A servo motor drives a strain wave reducer directly, and this part joins the two housings on one axis. Heights count from the motor's flange face toward the reducer.

- Motor: 60 mm square flange, pilot 50 mm across and 3 mm long, four M4 × 16 screws on a 70 mm circle at 45° through a 7 mm flange. A 1.5 mm O-ring lies round the pilot. The shaft stands out 30 mm.
- The shaft must reach 16 mm past the reducer's input face.
- Reducer: 93 mm flange; a centring recess in its input face, 66 mm across and 2.5 mm deep; an O-ring of 72 mm middle diameter in that face.
- Eight M4 × 22 screws on an 82 mm circle, the first at 22.5°, clamp this part and the 7 mm reducer flange to a plate behind. They are tightened with the motor already fitted, and need 6 mm of thread there.
- Grease inside, dry outside.
- Motor torque peaks at 4 N m.
- 300 a year.

Shaft length sets the thickness: 30 − 16 = 14 mm between motor and reducer. All its fits lie round one axis, so it is turned from aluminium 6061, with pilot bore and spigot concentric, and then drilled.

A 50 mm bore takes the motor's pilot. A step at its mouth, 1.15 mm deep and 2.1 mm wide, squeezes the O-ring. On the other side, a 65.96 mm spigot enters the reducer's recess by 2.3 mm, so the flat faces meet before it bottoms. The flat face round it seals the reducer's own O-ring.

The eight long screws are sunk 5 mm. That leaves 9 mm of grip here and 7 mm in the reducer, so 6 mm of each M4 × 22 enters the plate. Their heads lie outside the motor's 60 mm square, where a key reaches them with the motor on. The four motor threads sit between them and are blind, so no grease gets out.

The model, in build123d:

```python
"""J4 motor adapter."""

import math
from typing import NamedTuple
from build123d import *

STOCK = 3  # on cast faces that are machined
FIT = 0.04  # comes off every pilot and spigot
PITCH = {3: 0.5, 4: 0.7, 5: 0.8, 6: 1, 8: 1.25, 10: 1.5, 12: 1.75}
CLEARANCE = {3: 3.4, 4: 4.5, 5: 5.5, 6: 6.6, 8: 9, 10: 11}
TAP_DRILL = {3: 2.5, 4: 3.3, 5: 4.2, 6: 5, 8: 6.8, 10: 8.5, 12: 10.2}
COUNTERBORE = {3: 6.5, 4: 8, 5: 9.5, 6: 11, 8: 15, 10: 18}
WASHER = {4: (4.3, 12, 1), 5: (5.3, 10, 1), 6: (6.4, 18, 1.6), 8: (8.4, 16, 1.6), 10: (10.5, 20, 2)}  # ISO 7089, and ISO 7093 for M4 and M6: bore, outside, thickness
PILOT_STEP = (1.15, 2.1)
WAYS = {"+X": ((1, 0, 0), (0, 1, 0)), "-X": ((-1, 0, 0), (0, 1, 0)), "+Y": ((0, 1, 0), (1, 0, 0)),
        "-Y": ((0, -1, 0), (1, 0, 0)), "+Z": ((0, 0, 1), (1, 0, 0)), "-Z": ((0, 0, -1), (1, 0, 0))}


def facing(way, x=0, y=0, z=0):
    """The plane through a point that looks one way."""
    return Plane((x, y, z), x_dir=WAYS[way][1], z_dir=WAYS[way][0])


def polar(radius, angle):
    return radius * math.cos(math.radians(angle)), radius * math.sin(math.radians(angle))


def ring(circle, count, start=0):
    return tuple(polar(circle / 2, start + 360 * k / count) for k in range(count))


def turned(profile, on=Plane.XY):
    """A solid of revolution about the plane's normal, from (diameter, height) or (diameter, height, corner radius)."""
    with BuildPart() as solid:
        with BuildSketch(Plane(on.origin, x_dir=on.x_dir, z_dir=-on.y_dir)) as outline:
            Polygon(*[(p[0] / 2, p[1]) for p in profile], align=None)
            for d, z, radius in (p for p in profile if len(p) > 2):
                fillet(outline.vertices().sort_by_distance((d / 2, z, 0))[0], radius)
        revolve(axis=Axis(on.origin, on.z_dir))
    return solid.part


def broken(profile, size=0.5):
    """A turned profile (diameter, height) with a chamfer at each outside corner, or the one that a corner names."""
    points = [Vector(p[0] / 2, p[1]) for p in profile]
    sense = sum(a.cross(b).Z for a, b in zip(points, points[1:] + points[:1]))
    out = []
    for k, here in enumerate(points):
        back, on = (points[k - 1] - here).normalized(), (points[(k + 1) % len(points)] - here).normalized()
        chamfer_size = profile[k][2] if len(profile[k]) > 2 else size
        is_edge = here.X > 0 and chamfer_size and on.cross(back).Z * sense > 0 and abs(on.dot(back)) < 0.1
        out += [here + back * chamfer_size, here + on * chamfer_size] if is_edge else [here]
    return [(round(2 * p.X, 3), round(p.Y, 3)) for p in out]


def seen_from(feature, place):
    """The same feature in the coordinates of a piece that stands at that place."""
    return feature._replace(on=Plane(place.inverse() * feature.on.location))


class Holes(NamedTuple):
    """Plain holes down from a plane; flat at the bottom where they are counterbores or spot faces."""
    on: Plane
    spots: tuple
    d: float
    depth: float

    def cutters(self):
        hole = turned([(0, 0), (self.d, 0), (self.d, -self.depth), (0, -self.depth)])
        return [self.on.location * Pos(*spot) * hole for spot in self.spots]


class Taps(NamedTuple):
    """Tapped holes down from a plane, drilled deeper than the thread and ending in the drill's point."""
    on: Plane
    spots: tuple
    m: float
    depth: float
    drilled: float
    fine: float = 0

    @property
    def pitch(self):
        return self.fine or PITCH[self.m]

    @property
    def drill(self):
        return self.m - self.fine if self.fine else TAP_DRILL[self.m]

    def cutters(self):
        point = self.drill / 2 / math.tan(math.radians(70))
        hole = turned([(0, 0), (self.m, 0), (self.m, -self.depth), (self.drill, -self.depth), (self.drill, -self.drilled), (0, -self.drilled - point)])
        return [self.on.location * Pos(*spot) * hole for spot in self.spots]

    def threads(self, wall=math.inf):
        at = lambda spot, z: [round(v, 3) for v in self.on.from_local_coords((*spot, z))]
        return [{"male": False, "d": self.m, "pitch": self.pitch, "from": at(spot, 0), "to": at(spot, -min(self.depth, wall))} for spot in self.spots]


class Screws(NamedTuple):
    """A set of cap screws whose heads bear on a plane and that clamp a grip."""
    on: Plane
    spots: tuple
    m: int
    length: int
    grip: float

    def holes(self, over=0):
        return Holes(self.on.offset(over), self.spots, CLEARANCE[self.m], self.grip + over)

    def sunk(self, depth):
        return Holes(self.on.offset(depth), self.spots, COUNTERBORE[self.m], depth)

    def taps(self, through=0):
        depth = through + 2 * PITCH[self.m] if through else self.length - self.grip + 2 * PITCH[self.m]
        return Taps(self.on.offset(-self.grip), self.spots, self.m, depth, depth + 2 * PITCH[self.m])

    def on_washers(self):
        thick = WASHER[self.m][2]
        return self._replace(on=self.on.offset(thick), grip=self.grip + thick)

    def spot_faces(self):
        return Holes(self.on.offset(STOCK), self.spots, WASHER[self.m][1] + 1, STOCK)


def cut(*features, place=None):
    """Takes features out of the part that is being built."""
    add([c for f in features for c in (seen_from(f, place) if place else f).cutters()], mode=Mode.SUBTRACT)


class Plug(NamedTuple):
    """A keyed circular plug with a screw coupling."""
    name: str
    m: int
    d: int
    length: int
    deep: int  # its socket on the motor, along the plug
    grams: int

    @property
    def socket(self):
        return self.d + 2


MIDDLE_PLUG = Plug("keyed M15 power plug, 630 V 14 A, 3 phases, earth and brake pair", 15, 19, 42, 17, 35)
PLUG_THREAD, ENCODER_CAP = 6, 0.76


class Servo(NamedTuple):
    """AC servo motor with brake and absolute encoder: flange on z = 0, shaft up, sockets on the side toward +x; its plugs point along lead."""
    name: str
    frame: int
    pilot: int
    circle: int
    m: int
    screw: int
    flange: float
    shaft: int
    reach: int
    key: int  # width; 0 where the key is a piece of its own
    stator: int
    brake: int
    encoder: int
    grams: int
    lead: tuple
    power: Plug

    @property
    def length(self):
        return self.stator + self.brake + self.encoder

    def screws(self, at):
        return Screws(Plane(at * Pos(0, 0, -self.flange) * Rot(180, 0, 0)), ring(self.circle, 4, 45), self.m, self.screw, self.flange)

    def socket(self, plug):
        """Where the power or the encoder plug seats."""
        size, beside = plug.socket, 9 * abs(self.lead[2])
        if plug is self.power:
            middle = Vector(self.frame / 2 + size / 2 - 0.5, beside, size / 2 + 1 - self.stator)
        else:
            middle = Vector(ENCODER_CAP * self.frame / 2 + size / 2 - 0.5, -beside * 2 / 3, -self.stator - self.brake - size / 2 - 1)
        return Plane(middle + Vector(self.lead) * (plug.deep - PLUG_THREAD * abs(self.lead[1])) / 2, x_dir=(1, 0, 0), z_dir=self.lead)


SERVO_400 = Servo("AC servo motor 200 V 400 W, 1.27 N m, 24 V brake, shaft seal, 23 bit absolute encoder, thermal protector read through the encoder", 60, 50, 70, 4, 16, 7, 14, 30, 5, 65, 29, 20, 1500, (0, -1, 0), MIDDLE_PLUG)
WAVE_RIM = 93
WAVE_FLANGE = 7
WAVE_RECESS = 66
WAVE_SPIGOT = 2.5
WAVE_SHAFT_END = 16
WAVE_RING, WAVE_SCREW = ring(82, 8, 22.5), (4, 22)  # the screw's thread and length
J4_MODULE, J4_WHEEL_TEETH, J4_PINION_TEETH = 2, 45, 30
J4_CENTRES = J4_MODULE * (J4_WHEEL_TEETH + J4_PINION_TEETH) / 2
DRIVE_PLATE_X = 150
J4_AXIS = facing("+X").location
J4_WAVE_X = DRIVE_PLATE_X - WAVE_FLANGE
J4_MOTOR_X = J4_WAVE_X + WAVE_SHAFT_END - SERVO_400.reach
J4_REDUCER_AT = J4_AXIS * Pos(-J4_CENTRES, 0, J4_WAVE_X)
J4_MOTOR_AT = J4_AXIS * Pos(-J4_CENTRES, 0, J4_MOTOR_X) * Rot(0, 0, 90)
J4_MOTOR_SCREWS = SERVO_400.screws(J4_MOTOR_AT)
J4_REDUCER_SCREWS = Screws(facing("-X", J4_MOTOR_X + 5, -J4_CENTRES), WAVE_RING, *WAVE_SCREW, DRIVE_PLATE_X - J4_MOTOR_X - 5)
J4_ADAPTER_T, SPIGOT = J4_WAVE_X - J4_MOTOR_X, WAVE_SPIGOT - 0.2
J4_ADAPTER_AT = J4_REDUCER_AT * Pos(0, 0, -J4_ADAPTER_T)
J4_ADAPTER = [(SERVO_400.pilot, PILOT_STEP[0], 0.3), (SERVO_400.pilot + 2 * PILOT_STEP[1], PILOT_STEP[0]), (SERVO_400.pilot + 2 * PILOT_STEP[1], 0, 0), (WAVE_RIM, 0),
              (WAVE_RIM, J4_ADAPTER_T), (WAVE_RECESS - FIT, J4_ADAPTER_T), (WAVE_RECESS - FIT, J4_ADAPTER_T + SPIGOT), (SERVO_400.pilot, J4_ADAPTER_T + SPIGOT)]

with BuildPart() as adapter:
    add(turned(broken(J4_ADAPTER)))
    cut(J4_REDUCER_SCREWS.holes(), J4_REDUCER_SCREWS.sunk(5), J4_MOTOR_SCREWS.taps(), place=J4_ADAPTER_AT)

result = adapter.part
```
